- Carries a gearmotor parallel to a flat aluminium plate, in a robot's turret drive and in its shoulder drive.
- Datum: the motor's axis at the gearhead's front face. The plate's face is 22 mm from the axis.
- Gearhead: 42 mm across, pilot 20 mm, four M4 threads on a 32 mm circle at 45 degrees to the plate. Motor 190 mm long, 1.15 kg.
- A 25 mm coupling, or a belt pulley, turns on the shaft, no nearer than 11 mm to the face.
- The belt pulley is 43 mm across its flanges, and the middle of its belt runs 22 mm from the gearhead's face.
- Height over the plate must be trimmed at assembly, to line up a coupling or to tension a belt.
- Loads: 18.5 N m of reaction torque. In the shoulder a belt also pulls toward the plate with up to 930 N, most of it taken by a separate bearing.
- Dry, closed housing.
- Quantity: 12 a year.

Only 11 mm is free between the gearhead and whatever turns on its shaft, so the mount is a 10 mm upright plate. The motor's four M4 screws are countersunk, because proud heads would meet the pulley's flange.

The foot ends 21 mm from the axis, not 22. The missing millimetre is a shim, chosen at assembly, which sets the height for alignment or belt tension without machining the mount again.

Two M5 screws run down through the lugs, 54 mm apart. The 18.5 N m reaction pulls at one of them with about 310 N, and their 5.5 mm holes leave 2.25 mm of wall on either side. The belt's pull presses the foot onto the plate, but it acts 12 mm beyond the foot's front edge, so it also tips the mount. The screws stand 5 mm behind that edge: if the separate bearing took nothing, they would have to hold 930 x 12 / 5, about 2,230 N, or 1,120 N each. With the reaction's 310 N that makes 1,430 N at one screw, which a tightened M5 holds.

It is milled from 6061 bar, and the pilot is bored right through.

The part in build123d (millimetres):

```python
"""Large motor mount."""

import math
from dataclasses import dataclass, replace
from build123d import *

AHEAD = Vector(0, 1, 0)
UP = Vector(0, 0, 1)
DOWN = Vector(0, 0, -1)
CUT = Mode.SUBTRACT
BOTH = (-1, 1)
CLEARANCE = {2.5: 2.9, 3: 3.4, 4: 4.5, 5: 5.5, 6: 6.6, 8: 9, 10: 11}
CAP, BUTTON, SUNK, HEX, SPOKE = "ISO4762", "ISO7380", "ISO10642", "ISO4017", "spoke"
LEAD_IN = 0.5


def sin(degrees):
    return math.sin(math.radians(degrees))


def cos(degrees):
    return math.cos(math.radians(degrees))


def ring_of(circle, count, z=0, first=0):
    """Points at even steps on a circle of that diameter about the z axis."""
    return [(circle / 2 * cos(first + k * 360 / count), circle / 2 * sin(first + k * 360 / count), z) for k in range(count)]


def spot(frame, point):
    return (frame * Pos(point)).position


def aim(frame, way):
    return spot(frame, way) - frame.position


@dataclass(frozen=True)
class Screws:
    """Like screws: where their heads bear, and the way that their shanks point."""

    kind: str
    size: float
    length: float
    seats: list
    way: Vector

    def at(self, frame):
        return replace(self, seats=[spot(frame, seat) for seat in self.seats], way=aim(frame, self.way))

    @property
    def name(self):
        return {CAP: "Cap screw", BUTTON: "Button screw", SUNK: "Countersunk screw", HEX: "Hexagon bolt", SPOKE: "Spoke"}[self.kind] + f" M{self.size}x{self.length}"


@dataclass(frozen=True)
class Gearmotor:
    """A 24 V motor with planetary gearhead and encoder, all in its length, as is a brake; its face is at z = 0 and its shaft points up. torque, peak (N m, at the driver's current limit) and rpm are the gearhead's."""

    name: str
    d: float
    length: float
    shaft: float
    reach: float
    pilot: float
    circle: float
    screws: int
    grams: int
    watts: int
    ratio: int
    torque: float
    peak: float
    rpm: int
    brake: bool = False


MOTOR_42 = Gearmotor("Gearmotor 42", 42, 190, 12, 30, 20, 32, 4, 1150, watts=150, ratio=74, torque=9.4, peak=11, rpm=93, brake=True)
PILLOW_H = 22
PILLOW_FOOT = 34
MOUNT_T = 10
SHIM_T = 1


def motor_screws(motor, wall):
    """Through a wall of that thickness into the gearhead's face, in the motor's frame."""
    size = 4 if motor.d > 40 else 3
    return Screws(SUNK, size, 8 if wall < 5 else 12 if wall < 8 else 16, ring_of(motor.circle, motor.screws, wall, 45 * (motor.screws == 4)), DOWN)


MOUNT_FEET = Screws(CAP, 5, 40, [(x * 27, PILLOW_H - PILLOW_FOOT, MOUNT_T / 2) for x in BOTH], AHEAD)  # on a motor mount


def figure(corners):
    """A flat outline through (u, v) or (u, v, corner radius)."""
    with BuildSketch(mode=Mode.PRIVATE) as sketch:
        Polygon(*[corner[:2] for corner in corners], align=None)
        for u, v, radius in [corner for corner in corners if len(corner) > 2 and corner[2]]:
            fillet(sketch.vertices().sort_by_distance((u, v, 0))[0], radius)
    return sketch.face()


def oblong(u, v, radius=0):
    """The corners of a rectangle that spans u and v; a single number spans from minus to plus."""
    (u0, u1), (v0, v1) = [span if isinstance(span, tuple) else (-span, span) for span in (u, v)]
    return [(u0, v0, radius), (u1, v0, radius), (u1, v1, radius), (u0, v1, radius)]


def slab(outline, axis, span, mode=Mode.ADD):
    """Extrudes an outline over a span of an axis; it is drawn in (y, z), (x, z) or (x, y)."""
    low, high = sorted(span) if isinstance(span, tuple) else (-span, span)
    plane = {"x": Plane.YZ.offset(low), "y": Plane.XZ.offset(-high), "z": Plane.XY.offset(low)}[axis]
    extrude(plane * (figure(outline) if isinstance(outline, list) else outline), high - low, dir=plane.z_dir, mode=mode)


def rods(d, starts, way, length, mode=Mode.ADD):
    add([Solid.make_cylinder(d / 2, length, Plane(origin=start, z_dir=way)) for start in starts], mode=mode)


def holes(d, starts, way, depth):
    rods(d, starts, way, depth, CUT)


def cones(d, starts, way, mode=CUT):
    """Countersinks of 90 degrees."""
    add([Solid.make_cone(d / 2, 0.5, d / 2 - 0.5, Plane(origin=start, z_dir=way)) for start in starts], mode=mode)


def seat(d, start, way, depth):
    """A bore for a bearing or a pilot, with its lead-in."""
    holes(d, [start], way, depth)
    add(Solid.make_cone(d / 2 + LEAD_IN, d / 2 - LEAD_IN, 2 * LEAD_IN, Plane(origin=start, z_dir=way)), mode=CUT)


def clear(*sets, counterbore=0):
    """Clearance holes, countersunk or counterbored for the heads."""
    for screws in sets:
        holes(CLEARANCE[screws.size], screws.seats, screws.way, screws.length)
        if screws.kind == SUNK:
            cones(2.25 * screws.size, screws.seats, screws.way)
        if counterbore:
            holes(1.5 * screws.size + 2, screws.seats, -screws.way, counterbore)


def foot_block(half, radius, sole=PILLOW_H, play=0):
    """The outline of a round housing on two lugs; its foot is toward +y."""
    lug = PILLOW_H - PILLOW_FOOT - play
    with BuildSketch(mode=Mode.PRIVATE) as sketch:
        add(figure(oblong(half, (lug, sole), 1)))
        Circle(radius)
        add(figure(oblong(half, (sole, sole + radius))), mode=CUT)
        fillet(sketch.vertices().sort_by_distance((0, lug, 0))[:2], 3.2)
    return sketch.face()


with BuildPart() as mount:
    slab(foot_block(32.5, 21.5, PILLOW_H - SHIM_T), "z", (0, MOUNT_T))
    seat(MOTOR_42.pilot, (0, 0, 0), UP, MOUNT_T)
    clear(MOUNT_FEET, motor_screws(MOTOR_42, MOUNT_T))

result = mount.part
```
